Design the upper half of a gear reducer's casing (400 yearly), split through its shaft axes; x along them from mid-width, y from the input axis, z up. It caps bearing cups of 90/125/180 mm at y 0/140/340, carries their covers at x ±120 with M10/M10/M12 screws on 108/146/202 mm circles at 30°, 150° and 76° (90° at −x) above +y, and meets the lower half's M14 threads at x ±97, y −70/62/228/452, M12 holes at x ±43, y −116/550, 10 mm dowels at (−98, −105)/(98, 539), and 8 mm oil gutter along y −97 and x ±76 to y −53. It must clear wheels reaching x ±64 and 109/161 mm from the middle/output axis, show them under a 100×248 mm lid (M6 at x ±41.5, y 96/172/248/324), stay below z 250, contain 95 °C oil, hold down the middle shaft's 87 kN starting peak, and hoist off its sealant.

The middle shaft's 87 kN passes into the four M14 bolts around its bearings, 22 kN each on average (87 / 4). Their ledges are spot-faced 71.5 mm above the joint, in recesses without which the dome would cover them.

I sand-cast it in iron: at 400 a year one pattern pays, and it brings bosses, ledges and ribs along with the 10 mm walls. Each bearing bore is half in this part, so the bores are finished with both halves dowelled and bolted together.

The bosses start at x = ±69, 5 mm from the wheels, and the roof clears the largest wheel by 16 mm. The lid seat is 25 mm thick, so its 17 mm deep screw holes stay blind and let no oil out. At the joint, a bevel 38° from vertical leads oil off the front wall and cheeks to the gutter.

Two M12 jacking threads break the sealant, and two ribs with 18 mm eyes take the hoist.

CAD program (build123d, mm):

```python
"""Upper housing."""

import math
from collections import namedtuple
from functools import cache
from build123d import *

UP = (Align.CENTER, Align.CENTER, Align.MIN)
DOWN = (Align.CENTER, Align.CENTER, Align.MAX)
STAGE_1, STAGE_2 = 140, 200
Y_IN, Y_MID, Y_OUT = 0, STAGE_1, STAGE_1 + STAGE_2
Screw = namedtuple("Screw", "pitch flats head hole washer_d washer_t")
METRIC = {6: Screw(1, 10, 4, 6.6, 11.8, 1.6), 8: Screw(1.25, 13, 5.3, 9, 14.8, 2), 10: Screw(1.5, 16, 6.4, 11, 18.1, 2.2),
          12: Screw(1.75, 18, 7.5, 13.5, 21.1, 2.5), 14: Screw(2, 21, 8.8, 15.5, 24.1, 3)}
SIDE, FACE = 118, 120  # half widths over the walls and over the milled cover faces
FRONT, BACK = -100, 534  # end walls
OVERHANG, FLANGE_R, GUSSET_W = 30, 45, 36  # end flanges
WALL, CHEEK = 10, 69  # CHEEK: half the room between the bearing bosses
DRAFT = 2
BLEND_R = 3
PAD_BEVEL = 1
SPOT_D, SPOT_FACE = 26, 1.5  # under the joint's bolts and nuts
LONG_D = 14
FLANGE_D = 12
DOWEL_D = 10
LONG_BOLTS = [(s * 97, y) for s in (1, -1) for y in (-70, 62, 228, 452)]
FLANGE_BOLTS = [(s * 43, y) for s in (1, -1) for y in (FRONT - 16, BACK + 16)]
JACK_SCREWS = [(98, FRONT - 5), (-98, BACK + 5)]
DOWELS = [(-x, y) for x, y in JACK_SCREWS]
LOWER_FLANGE = 20
GUTTER_W = 8
GUTTER_X = CHEEK + 7
GUTTER_Y = FRONT + WALL - 7
DUCT_Y = -53
UPPER_FLANGE, LEDGE = 18, 73  # under the short and under the long bolts
NOSE, NOSE_R, CROWN_R, TAIL_R, SHOULDER_R = (70, 20), 167, 1050, 190, 42  # arcs of the dome
RECESS_X, RECESS_R, EDGE_R = 81, 10, 8
RECESSES = ((FRONT - 30, -35), (35, 90), (194, 253), (420, BACK + 30))
LEDGE_ENDS = (-86, 469)
RIB_T, RIB_DRAFT, EYE_D, EYE_SINK, EYES = 24, 1.2, 18, 1, ((-70, 141), (494, 146))
RIBS = (((-96, 20), (-87, 169), (55, 184.5)), ((528, 10), (514, 170), (365, 186)))  # foot, corner, run-out
NOTCH_X, NOTCH_R, NOTCH_DEPTH = 72, 12, 5  # for a pry bar
SEAT_H = 202
LID_W = 100
LID_L = 248
LID_Y = 210
LID_SCREW_D = 6
LID_SCREWS = [(s * 41.5, k * 76) for s in (1, -1) for k in (-1.5, -0.5, 0.5, 1.5)]
WINDOW = (64, 208, 12)
Bearing = namedtuple("Bearing", "name bore od width cone cup")
BEARING_IN = Bearing(33210, 50, 90, 32, 32, 24.5)  # 114 kN
BEARING_MID = Bearing(33214, 70, 125, 41, 41, 32)  # 201 kN
BEARING_OUT = Bearing(32024, 120, 180, 38, 38, 29)  # 242 kN
Cover = namedtuple("Cover", "y bearing od circle screw crown crown_h flat")
COVER_IN = Cover(Y_IN, BEARING_IN, 134, 108, 10, 86, 8, 61)
COVER_MID = Cover(Y_MID, BEARING_MID, 170, 146, 10, 120, 4, -78)
COVER_OUT = Cover(Y_OUT, BEARING_OUT, 228, 202, 12, 158, 8, None)
COVERS = (COVER_IN, COVER_MID, COVER_OUT)
SCREW_ANGLES = (76, 30, 330, 270, 210, 150)  # the top screw stands out of step with the others
BORE_LEAD = 2.5
CHAMFER = 1


def polar(r, angle):
    return r * math.cos(math.radians(angle)), r * math.sin(math.radians(angle))


def on_circle(c, angles=SCREW_ANGLES):
    return [polar(c.circle / 2, a) for a in angles]


def cover_seat(c, side):
    """A cover's milled face on the housing, z outward. The far covers are turned over."""
    return Plane((side * FACE, c.y, 0), x_dir=(0, 1, 0), z_dir=(side, 0, 0)).location


def thread_depth(d):
    """How deep a blind hole in iron is tapped, and how deep it is drilled."""
    return 2 * d + 2, 2 * d + 2 + 3 * METRIC[d].pitch


BOTH_ENDS = (Location(), Pos(0, FRONT + BACK) * Rot(Z=180))  # the back end repeats the front


def block(x0, x1, y0, y1, z0, z1, radius, draft=0):
    """An upright block with round corners, which narrows upward by draft."""
    with BuildPart(mode=Mode.PRIVATE) as part:
        with BuildSketch(Plane.XY.offset(z0)):
            with Locations(((x0 + x1) / 2, (y0 + y1) / 2)):
                RectangleRounded(abs(x1 - x0), abs(y1 - y0), radius)
        extrude(amount=z1 - z0, taper=draft)
    return part.part


def fin(points, x, thick, radius=0, draft=0):
    """A rib about the plane x, with a (y, z) outline whose second corner is rounded; it thins upward by draft."""
    with BuildPart(mode=Mode.PRIVATE) as part:
        with BuildSketch(Plane.YZ.offset(x)) as outline:
            Polygon(*points, align=None)
            if radius:
                fillet(outline.vertices().sort_by_distance((*points[1], 0))[0], radius)
        extrude(amount=thick / 2, both=True)
        for s in (1, -1) if draft else ():
            split(bisect_by=Plane((x + s * thick / 2, 0, 0), z_dir=(s, 0, math.tan(math.radians(draft)))), keep=Keep.BOTTOM)
    return part.part


def rings(x0, x1):
    """Discs of the covers' size on the three axes, from x0 to x1."""
    with BuildPart(mode=Mode.PRIVATE) as part:
        with BuildSketch(Plane.YZ.offset(x0)):
            for c in COVERS:
                with Locations((c.y, 0)):
                    Circle(c.od / 2)
        extrude(amount=x1 - x0)
    return part.part


def cover_pads(stock=0):
    """The pads under the covers, from side to side; the bevel of their rims runs on through the stock."""
    with BuildPart(mode=Mode.PRIVATE) as part:
        for c in COVERS:
            half = [(FACE + stock, 0), (FACE + stock, c.od / 2 - stock), (FACE - PAD_BEVEL, c.od / 2 + PAD_BEVEL)]
            with BuildSketch(Plane((0, c.y, 0))):
                Polygon(*half, *[(-x, r) for x, r in half[::-1]], align=None)
            revolve(axis=Axis((0, c.y, 0), (1, 0, 0)))
    return part.part


@cache
def tapped_hole(d):
    with BuildPart(mode=Mode.PRIVATE) as hole:
        Cylinder(d / 2, thread_depth(d)[0], align=DOWN)
        Cylinder((d - METRIC[d].pitch) / 2, thread_depth(d)[1], align=DOWN)
    return hole.part


@cache
def bores():
    """What is cut with the halves bolted together: dowel holes, bearing bores and cover threads."""
    with BuildPart(mode=Mode.PRIVATE) as cuts:
        for c in COVERS:
            with Locations(cover_seat(c, 1), cover_seat(c, -1)):
                Cylinder(c.bearing.od / 2, FACE - CHEEK + 2, align=DOWN)
                Cone(c.bearing.od / 2, c.bearing.od / 2 + CHAMFER, BORE_LEAD, align=DOWN)
                with Locations(*on_circle(c)):
                    add(tapped_hole(c.screw))
        with Locations(*DOWELS):
            Cylinder(DOWEL_D / 2, 2 * LOWER_FLANGE + 2)
    return cuts.part


def dome(inset=0):
    """The upper housing's rounded body: three tangent arcs, drafted sides and round shoulders."""
    nose, tail = Vector(NOSE), Vector(Y_OUT, 0)
    a, b, span = CROWN_R - NOSE_R, CROWN_R - TAIL_R, tail - nose
    turn = math.degrees(math.acos((a * a + span.length ** 2 - b * b) / (2 * a * span.length)))
    crown = nose + span.normalized().rotate(Axis.Z, -turn) * a
    start, end = (crown + (p - crown).normalized() * (CROWN_R - inset) for p in (nose, tail))
    front, back, under = nose - (NOSE_R - inset, 0), tail + (TAIL_R - inset, 0), -2 * SHOULDER_R
    with BuildPart(mode=Mode.PRIVATE) as body:
        with BuildSketch(Plane.YZ):
            with BuildLine():
                RadiusArc(front, start, NOSE_R - inset)
                RadiusArc(start, end, CROWN_R - inset)
                RadiusArc(end, back, TAIL_R - inset)
                Polyline(back, (back.X, under), (front.X, under), front)
            make_face()
        extrude(amount=FACE + 5, both=True)
        for s in (1, -1):
            split(bisect_by=Plane((s * (SIDE - inset), 0, 0), z_dir=(s, 0, math.tan(math.radians(DRAFT)))), keep=Keep.BOTTOM)
        fillet([e for e in body.edges() if abs(e.center().X) > CHEEK and e.center().Z > under + 1], SHOULDER_R - inset)
        split(bisect_by=Plane.XY)
    return body.part


def lid_seat(top):
    return block(-LID_W / 2 - 1, LID_W / 2 + 1, LID_Y - LID_L / 2 - 1, LID_Y + LID_L / 2 + 1, SEAT_H - 25, top, 4, DRAFT)


def lifting_rib(foot, corner, run_out):
    with BuildPart(mode=Mode.PRIVATE) as rib:
        add(fin([foot, corner, run_out, (run_out[0], foot[1])], 0, RIB_T, 18, RIB_DRAFT))
        fillet([e for e in rib.edges() if abs(e.center().X) > BLEND_R and e.center().Z > foot[1] + 1 and abs(e.center().Y - run_out[0]) > 1], BLEND_R)
    return rib.part


def eye_mouths(side):
    """Where the countersinks of the eyes start: level with the rib's drafted flank at their lowest point."""
    return [(side * (RIB_T / 2 - (z - EYE_D / 2 - EYE_SINK) * math.tan(math.radians(RIB_DRAFT))), y, z) for y, z in EYES]


@cache
def upper_outside():
    with BuildPart(mode=Mode.PRIVATE) as flange:
        add(block(-SIDE, SIDE, FRONT - OVERHANG, BACK + OVERHANG, 0, UPPER_FLANGE, FLANGE_R, DRAFT))
        fillet(flange.edges().group_by(Axis.Z)[-1], 2)
        with Locations(*BOTH_ENDS):
            with Locations(*[(x, FRONT - OVERHANG + NOTCH_DEPTH - NOTCH_R, -1) for x in (NOTCH_X, -NOTCH_X)]):
                Cone(NOTCH_R, NOTCH_R + 1, UPPER_FLANGE + 2, align=UP, mode=Mode.SUBTRACT)
            add(fin([(FRONT + 8, 1), (FRONT + 8, 42), (FRONT - OVERHANG + 2, UPPER_FLANGE - 1), (FRONT - OVERHANG + 2, 1)], 0, GUSSET_W + 4, draft=2 * DRAFT))
    with BuildPart(mode=Mode.PRIVATE) as ledges:
        add(block(-SIDE, SIDE, *LEDGE_ENDS, 0, LEDGE, 16, DRAFT))
        fillet(ledges.edges().group_by(Axis.Z)[-1], 2)
    with BuildPart(mode=Mode.PRIVATE) as body:
        add(dome())
        add([lifting_rib(*rib) for rib in RIBS])
        fillet(body.edges(Select.NEW), 5)
        add(lid_seat(SEAT_H))
        fillet(body.edges(Select.NEW), BLEND_R - 0.5)
        add([block(s * RECESS_X, s * (SIDE + 30), y0, y1, LEDGE if FRONT < y0 < y1 < BACK else -1, SEAT_H + 10, RECESS_R, -1)
             for s in (1, -1) for y0, y1 in RECESSES], mode=Mode.SUBTRACT)
        fillet([e for e in body.edges(Select.NEW) if e.bounding_box().size.Z > 0.1 or e.center().Z > LEDGE + 1], EDGE_R)
        add([ledges.part, cover_pads()])
        add(flange.part)
        fillet([e for e in body.edges(Select.NEW) if abs(e.center().X) < RECESS_X and abs(e.center().Z - UPPER_FLANGE) < 0.1], BLEND_R)
        split(bisect_by=Plane.XY)
    return body.part


@cache
def upper_inside():
    """The room under the dome and the window above it, less the bearing bosses and the walls of the recesses."""
    with BuildPart(mode=Mode.PRIVATE) as room:
        add(dome(WALL))
        walls = [block(s * CHEEK, s * (SIDE + 30), y0 - WALL - 2, y1 + WALL + 2, -1, SEAT_H, RECESS_R + WALL) for s in (1, -1) for y0, y1 in RECESSES]
        add([rings(CHEEK, FACE), rings(-FACE, -CHEEK), *walls, lid_seat(SEAT_H)], mode=Mode.SUBTRACT)  # the seat goes on inside, so that its threads stay blind
        fillet([e for e in room.edges(Select.NEW) if e.center().Z > 1], BLEND_R + 1)
        add(block(-GUTTER_X - 1, GUTTER_X + 1, GUTTER_Y - 1, DUCT_Y + GUTTER_W / 2, 0, 16, 14, 38))  # a bevel sheds the walls' oil into the gutter
        with BuildSketch(Plane((0, LID_Y, LEDGE))):
            RectangleRounded(*WINDOW)
        extrude(amount=SEAT_H - LEDGE + 1)
    return room.part


with BuildPart() as housing:
    add(upper_outside())
    add([upper_inside(), bores()], mode=Mode.SUBTRACT)
    for places, z, d in ((LONG_BOLTS, LEDGE, LONG_D), (FLANGE_BOLTS, UPPER_FLANGE, FLANGE_D)):
        with Locations(*[(x, y, z) for x, y in places]):
            CounterBoreHole(METRIC[d].hole / 2, SPOT_D / 2, SPOT_FACE, z)
    with Locations(*JACK_SCREWS):
        Cylinder(FLANGE_D / 2, UPPER_FLANGE, align=UP, mode=Mode.SUBTRACT)
    with Locations(*[(x, LID_Y + y, SEAT_H) for x, y in LID_SCREWS]):
        add(tapped_hole(LID_SCREW_D), mode=Mode.SUBTRACT)
    with Locations(*[Location(at, (0, s * 90, 0)) for s in (1, -1) for at in eye_mouths(s)]):
        CounterSinkHole(EYE_D / 2, EYE_D / 2 + EYE_SINK, RIB_T, 90)

result = housing.part
```
